A sealed servo for model vehicles needs its lower end closed, 4,000 times a year, against spray and dust to IP54. Measured from the centre of the base, z up, the part meets a 40×20 mm body (corners R1.3) at z 6, where the body has a socket of 38.32×18.32 mm, 1.1 deep, with a 0.5 mm cord ring round its mouth; four M2 screws on 35.2×15.2 mm come from below, with heads 3.5 mm wide and 1.3 high that may not stand out, and a 2×0.5 mm O-ring on each shank. Inside stand a 17 mm motor at x 9.85 down to z 4.5, with live tags down to z 2.8 over a 0.2 mm insulating film, and through the end at x −20 passes a rubber grommet with a neck of 6.2×3.7 mm centred at z 4.3.

The cover needs true sealing faces and thin walls, so I mill it from 6061-T6, inside first and then the base, and anodise it.

- **Joint:** a lip of 38.2 × 18.2 mm enters the socket. It is 1 mm high in a depth of 1.1, so the joint closes on the rim alone. A slim 30° lead-in suits its thin wall.
- **Inside:** the pocket is 17.2 mm wide, which gives the motor 0.1 mm a side and leaves 1.4 mm walls. The floor is 1.9 mm thick, so with the film on it the tags keep 0.7 mm of air. The pocket's corners are cut at the grommet's end to leave metal round the screws.
- **Screws:** corner reliefs 1.4 mm high hide the heads. Seats of 2.85 mm squeeze the O-rings 15% on the shanks, and at 0.6 mm deep they let the heads bear on metal.
- **Grommet:** an open notch 5.8 mm wide from z 2.65 squeezes the neck by 0.2 mm at each side and below.

CAD program (FreeCAD, mm):

```python
"""Bottom cover."""

import math
import FreeCAD as App
import Part
from FreeCAD import Vector

CASE_L, CASE_W, CASE_R = 40, 20, 1.3
BOTTOM_H = 6
LIP_L, LIP_W, LIP_R = 38.2, 18.2, 1.2  # locates the cover in the body's socket
BAY_HALF_W, BAY_END, BAY_CORNER, BAY_R = 8.6, -18.6, 4.7, 2.2  # room for the motor
SCREW_PITCH_X, SCREW_PITCH_Y = 35.2, 15.2
SCREW_HOLE_D = 2.2
SCREW_PLACES = [(i * SCREW_PITCH_X / 2, j * SCREW_PITCH_Y / 2) for i in (-1, 1) for j in (-1, 1)]
LEAD_IN, LEAD_ANGLE = 0.3, 30  # height of the lip's lead-in, and its angle from upright, slim since the wall is thin
LEAD_FLARE = LEAD_IN * math.tan(math.radians(LEAD_ANGLE))
OUTPUT_X = -10
CENTRE_X = OUTPUT_X + 11
MOTOR_X = CENTRE_X + 8.85
FLOOR_T, BOTTOM_LIP_H = 1.9, 1
BASE_CHAMFER = 0.4
CORNER_RELIEF_R, CORNER_RELIEF_H = 1.9, 1.4
SCREW_SEAL_SEAT_D = 2.85
SCREW_SEAL_SEAT_H = 0.6
LEAD_Z = 4.3
GROMMET_NECK = (6.2, 3.7)
GROMMET_SQUEEZE = 0.2


def rounded_rectangle(length, width, r, z=0):
    x, y = length / 2 - r, width / 2 - r
    corners = ((x, y, 0), (-x, y, 90), (-x, -y, 180), (x, -y, 270))
    arcs = [Part.makeCircle(r, Vector(cx, cy, z), Vector(0, 0, 1), start, start + 90) for cx, cy, start in corners]
    edges = []
    for i, arc in enumerate(arcs):
        edges += [Part.makeLine(arcs[i - 1].Vertexes[-1].Point, arc.Vertexes[0].Point), arc]
    return Part.Wire(edges)


def lip(z=0, grow=0):
    return rounded_rectangle(LIP_L + 2 * grow, LIP_W + 2 * grow, LIP_R + grow, z)


def bay(z, height):
    """The inside of the case: round about the motor, with cut corners past the screws at the lead's end."""
    half, end, corner = BAY_HALF_W, BAY_END, BAY_CORNER
    points = [(MOTOR_X, half), (end + corner, half), (end, half - corner), (end, corner - half), (end + corner, -half), (MOTOR_X, -half)]
    sides = Part.makePolygon([Vector(x, y, z) for x, y in points])
    arc = Part.Arc(Vector(MOTOR_X, -half, z), Vector(MOTOR_X + half, 0, z), Vector(MOTOR_X, half, z)).toShape()
    solid = Part.Face(Part.Wire(sides.Edges + [arc])).extrude(Vector(0, 0, height))
    corners = [e for e in solid.Edges if e.BoundBox.ZLength > height / 2 and e.CenterOfMass.x < 0]
    return solid.makeFillet(BAY_R, corners)


NOTCH_W = GROMMET_NECK[0] - 2 * GROMMET_SQUEEZE
NOTCH_Z = LEAD_Z - GROMMET_NECK[1] / 2 + GROMMET_SQUEEZE

cover = Part.Face(rounded_rectangle(CASE_L, CASE_W, CASE_R)).extrude(Vector(0, 0, BOTTOM_H))
cover = cover.makeChamfer(BASE_CHAMFER, [e for e in cover.Edges if e.CenterOfMass.z < 0.01])
lip_base = Part.Face(lip(BOTTOM_H)).extrude(Vector(0, 0, BOTTOM_LIP_H - LEAD_IN))
lead_in = Part.makeLoft([lip(BOTTOM_H + BOTTOM_LIP_H - LEAD_IN), lip(BOTTOM_H + BOTTOM_LIP_H, -LEAD_FLARE)], True, True)
cover = cover.fuse(lip_base).fuse(lead_in).removeSplitter()
cover = cover.cut(bay(FLOOR_T, BOTTOM_H))
cover = cover.cut(Part.makeBox(CASE_W / 2, NOTCH_W, BOTTOM_H, Vector(BAY_END - CASE_W / 4, -NOTCH_W / 2, NOTCH_Z)))

# corner reliefs for the screw heads, each with a seat for its seal
relief = Part.Face(rounded_rectangle(
    CASE_L - SCREW_PITCH_X + 2 * CORNER_RELIEF_R,
    CASE_W - SCREW_PITCH_Y + 2 * CORNER_RELIEF_R,
    CORNER_RELIEF_R,
)).extrude(Vector(0, 0, CORNER_RELIEF_H))
for x in (-CASE_L / 2, CASE_L / 2):
    for y in (-CASE_W / 2, CASE_W / 2):
        cover = cover.cut(relief.translated(Vector(x, y, 0)))
for x, y in SCREW_PLACES:
    cover = cover.cut(Part.makeCylinder(SCREW_SEAL_SEAT_D / 2, CORNER_RELIEF_H + SCREW_SEAL_SEAT_H, Vector(x, y, 0)))
    cover = cover.cut(Part.makeCylinder(SCREW_HOLE_D / 2, BOTTOM_H + BOTTOM_LIP_H, Vector(x, y, 0)))

result = cover.removeSplitter()
Part.show(result)
```
